A quadcopter's battery, 34 mm wide and up to 220 g, is strapped down on a flat metal deck and must not slip or rest on anything hard. This piece lies between the two. Four pan-head screws stand up from the deck on a 26 mm square about the seat's centre, with heads 4 mm across and 1.6 mm high. The strap comes up through slots whose inner edges are 16.1 mm fore and aft of the centre, and a window in the deck begins 14.8 mm to either side. A hard landing presses the battery down with 40 N. The aircraft flies outdoors, and 500 are built a year.

Grip and a soft seat point to rubber, and a flat shape can be die-cut from adhesive-backed sheet in one stroke.

The screw heads set the thickness. At 2 mm the pad holds the battery 0.4 mm above them. The landing load of 40 N on some 600 mm² is 0.07 MPa, which squeezes soft rubber by less than 0.1 mm, so the battery still doesn't touch the screws.

The pad measures 24 × 26 mm. That leaves 4 mm to each strap slot and nearly 2 mm to the windows. Its corners would lie on the screws, so each is notched to a 3 mm radius about the screw's centre, which clears the head by 1 mm. The remaining corners are rounded to 0.8 mm, so that they don't lift and peel.

The model, in FreeCAD:

```python
"""Grip pad."""

import math

import FreeCAD as App
import Part
from FreeCAD import Vector

BOARD_HOLES = 26
PAD_L, PAD_W, PAD_T, PAD_NOTCH_R = 24, 26, 2, 3


def square(pitch, x=0):
    return [(x + i * pitch / 2, j * pitch / 2) for i, j in ((1, 1), (-1, 1), (-1, -1), (1, -1))]


# Where the notches meet the long and short sides
half_l, half_w = PAD_L / 2, PAD_W / 2
notch_y = BOARD_HOLES / 2 - math.sqrt(PAD_NOTCH_R**2 - (BOARD_HOLES / 2 - half_l) ** 2)
notch_x = BOARD_HOLES / 2 - math.sqrt(PAD_NOTCH_R**2 - (BOARD_HOLES / 2 - half_w) ** 2)

# Start, middle and end of each notch, counterclockwise around the pad
notches = []
for x, y in square(BOARD_HOLES):
    inward = 1 - PAD_NOTCH_R / math.hypot(x, y)
    points = [
        Vector(math.copysign(half_l, x), math.copysign(notch_y, y), 0),
        Vector(x * inward, y * inward, 0),
        Vector(math.copysign(notch_x, x), math.copysign(half_w, y), 0),
    ]
    if x * y < 0:
        points.reverse()
    notches.append(points)

edges = []
for i, (start, middle, end) in enumerate(notches):
    next_start = notches[(i + 1) % len(notches)][0]
    edges.append(Part.Arc(start, middle, end).toShape())
    edges.append(Part.LineSegment(end, next_start).toShape())

blank = Part.Face(Part.Wire(edges))
pad = blank.extrude(Vector(0, 0, PAD_T))
pad = pad.makeFillet(0.8, [e for e in pad.Edges if e.BoundBox.ZLength > PAD_T / 2])

result = pad
Part.show(result)
```
